Two of these beams close the square frame of a cargo drone; 200 are needed a year. Measured from the beam's middle, a corner block's pair of fingers, 74.8 x 24.8 mm over both with 5.4 mm corner radii, enters each end from 128 to 78 mm and is glued and held by upright M5 screws at 90 and 113 mm. Three upright M6 bolts at -55, 0 and 55 mm carry the battery bay and payload from below, each inside a loose 10 mm sleeve put in from above, and M4 screws for cable clips enter the outer side at -36, 0 and 36 mm, 12 mm above mid-height. In loaded hover the beam bends with about 360 N m, and it must bear three times that outdoors at low mass.

The fingers ask for a hollow section, so I saw 256 mm lengths of 80 x 30 x 3 mm box in 6061-T6. Extruded walls vary, so each end is milled inside to 75 x 25 mm, 52 mm deep. That leaves an even 0.1 mm for glue, and a 0.5 mm lead-in keeps the finger from scraping it off.

The M6 bolts would crush a hollow beam. The upper wall therefore has 10.2 mm holes that let the sleeves through, and the lower wall has 6.6 mm holes, so the sleeves stand on it and take the clamping.

Five triangular windows in the inner wall save about 50 g and leave slanted struts 5.5 mm wide. The outer wall stays whole for the clip screws. At the middle, with window and bolt holes taken off, about 8,600 mm³ of section modulus remain. Three times 360 N m gives 126 MPa, against a yield of about 275. Anodising keeps the weather off.

CAD program (CadQuery, mm):

```python
"""Side beam."""

import cadquery as cq

BEAM_W = 30
BEAM_H = 80
BEAM_WALL = 3
BEAM_END = 128
BEAM_SCREWS = (90, 113)
MOUTH_WALL, MOUTH_R, MOUTH_L, MOUTH_LEAD = 2.5, 5.5, 52, 0.5  # each end of a beam is milled to size inside, so the glue line doesn't hang on the extrusion's scatter
HANGER_BOLTS = (-55, 0, 55)
HANGER_TUBE = 10
TIE_Z, TIE_CLIPS = 30, (-36, 0, 36)  # the clipped cables' height above mid-height, and the clips' places along the beam; each clip's screw lies P_CLIP_SCREW below the cables
P_CLIP_SCREW = 18
CLEAR = {3: 3.4, 4: 4.5, 5: 5.5, 6: 6.6, 8: 9}
BOTH = (-1, 1)


def mouth(play=0):
    """The section of a beam's milled end, less a play all round."""
    width, height = BEAM_W - 2 * (MOUTH_WALL + play), BEAM_H - 2 * (MOUTH_WALL + play)
    return cq.Sketch().rect(width, height).vertices().fillet(MOUTH_R - play)


def beam():
    body = (
        cq.Workplane()
        .box(2 * BEAM_END, BEAM_W, BEAM_H)
        .edges("|X")
        .fillet(0.5)
        .cut(cq.Workplane().box(2 * BEAM_END, BEAM_W - 2 * BEAM_WALL, BEAM_H - 2 * BEAM_WALL))
    )
    for s in BOTH:
        end = cq.Plane(origin=(s * BEAM_END, 0, 0), xDir=(0, 1, 0), normal=(-s, 0, 0))
        body = body.cut(cq.Workplane(end).placeSketch(mouth()).extrude(MOUTH_L))
        body = body.cut(cq.Workplane(end).placeSketch(mouth(-MOUTH_LEAD)).extrude(MOUTH_LEAD, taper=45))
    screws = (
        cq.Workplane("XY")
        .pushPoints([(s * x, 0) for s in BOTH for x in BEAM_SCREWS])
        .circle(CLEAR[5] / 2)
        .extrude(BEAM_H, both=True)
    )
    return body.cut(screws)


def truss(count, pitch=30, half=27):
    """Triangular windows, points up and down in turn"""
    windows = []
    for k in range(count):
        x, s = (k - (count - 1) / 2) * pitch, (-1) ** k
        side = s * (pitch - 6)
        corners = [(x + side, s * half), (x - side, s * half), (x, -s * half)]
        windows.append(cq.Sketch().polygon([*corners, corners[0]]).vertices().fillet(4.5))
    return windows


bar = beam()
for window in truss(5):
    bar = bar.cut(cq.Workplane("XZ").placeSketch(window).extrude(-BEAM_W))

hangers = cq.Workplane("XY").pushPoints([(x, 0) for x in HANGER_BOLTS])
bar = bar.cut(hangers.circle(CLEAR[6] / 2).extrude(-BEAM_H))
bar = bar.cut(
    cq.Workplane("XY")
    .pushPoints([(x, 0) for x in HANGER_BOLTS])
    .circle((HANGER_TUBE + 0.2) / 2)
    .extrude(BEAM_H)
)
bar = bar.cut(
    cq.Workplane("XZ")
    .pushPoints([(x, TIE_Z - P_CLIP_SCREW) for x in TIE_CLIPS])
    .circle(4 / 2)
    .extrude(BEAM_W)
)

result = bar
```
